Children can open the lid of this toy locomotive, so something beneath it must keep them from the two lithium cells. An adult removes it with a screwdriver. Datum, in mm: the holders' front ends and undersides, on the centreline.
- Two holders, 21 wide, 78 long, 20 high, side by side at x ±10.7. Solder tags reach z 22.4, cells 22.7.
- Walls 1.6 thick stand beside the holders from x 22.6, up to z 11.
- Screw seats: z 23.2, at x ±26.4, y 38.5, for 2.5 x 8 screws that need 6 of depth in the seat. The body's sides are at x ±29.6.
- Charging sockets face up at x ±10.7, y 7.6; plug grips measure up to 10.6 x 8.5.
- Leads leave at the rear, under a fixed roof that starts at y 70, with its underside at z 38.
- Loose wires pass above z 26.
- 100 needed yearly.

The top is closed over the charging sockets too, at its full 2 mm, so an adult takes the cover off to charge. To charge with the cover on, each socket would need a window of 11.6 × 9.6 mm, about 1 mm larger than the biggest plug grip. A small child's finger, some 6 mm thick, would pass through it and meet the cell 0.5 mm under the top, and so would a hairpin. The price is that both screws leave their seats at every charge; they are started by hand in the old thread, to spare it. Until the cover is screwed on again, the cells lie bare and the screws loose, so the toy is charged out of children's reach.

It is a shallow box in PLA, printed on its top so that the walls grow upward without support. The top is 2 mm, the sides 1.6. The sides reach down to the low walls beside the holders and close the way to tags and leads. The front wall stops 2 mm below the holders' top, which is enough to cover the gap there. The rear is open for the leads, and lets the cover slide in at a tilt under the fixed roof.

One cross strip, 58.8 mm long and 8 wide, forms both screw ears. Printed solid, they take the two screws that an adult has to undo.

The part in CadQuery (millimetres):

```python
"""Cell cover. Shuts cells, tags and leads in, and comes off only with a screwdriver, also for charging.

The origin is on the centreline, 17.5 in front of the holders' front ends and 48 below their undersides; y runs to the rear, z up.
"""

import cadquery as cq

SIDES = (-1, 1)
PLAY = 0.2  # between printed faces that are pushed together
HALF = 32
DECK_Z = 40.6
WALL, PLATE, THIN = 2.4, 2, 1.6  # the body's walls; its floor and the cover's top; the cover's sides
INNER_X = HALF - WALL
FLOOR_Z = DECK_Z + PLATE
LARGE_CLEAR = 2.9
HOLDER_H = 20
HOLDER_Z = FLOOR_Z + 5.4
COVER_X, COVER_Y, COVER_Z = 23.2, (15.7, 96), 71.2  # the screwed cover over cells, tags and leads
COVER_SCREW, COVER_EAR = (26.4, 56), 8
FENCE_Z = 59
BOARD_R = 1


def slab(x, y, z):
    """A block between two places on each axis."""
    return (
        cq.Workplane("XY", origin=(x[0], y[0], z[0]))
        .box(x[1] - x[0], y[1] - y[0], z[1] - z[0], centered=False)
    )


inside = (THIN - COVER_X, COVER_X - THIN)

ears = (
    cq.Workplane("XY", origin=(0, COVER_SCREW[1], COVER_Z))
    .box(2 * (INNER_X - PLAY), COVER_EAR, PLATE, centered=(True, True, False))
    .edges("|Z")
    .fillet(BOARD_R)
)

result = (
    slab((-COVER_X, COVER_X), COVER_Y, (FENCE_Z, COVER_Z + PLATE))
    .cut(slab(inside, (COVER_Y[0] + THIN, COVER_Y[1]), (FENCE_Z, COVER_Z)))
    .cut(slab(inside, COVER_Y, (FENCE_Z, HOLDER_Z + HOLDER_H - PLATE)))
    .union(ears)
    .copyWorkplane(cq.Workplane("XY", origin=(0, COVER_SCREW[1], COVER_Z + PLATE)))
    .pushPoints([(s * COVER_SCREW[0], 0) for s in SIDES])
    .hole(LARGE_CLEAR, PLATE)
)
```
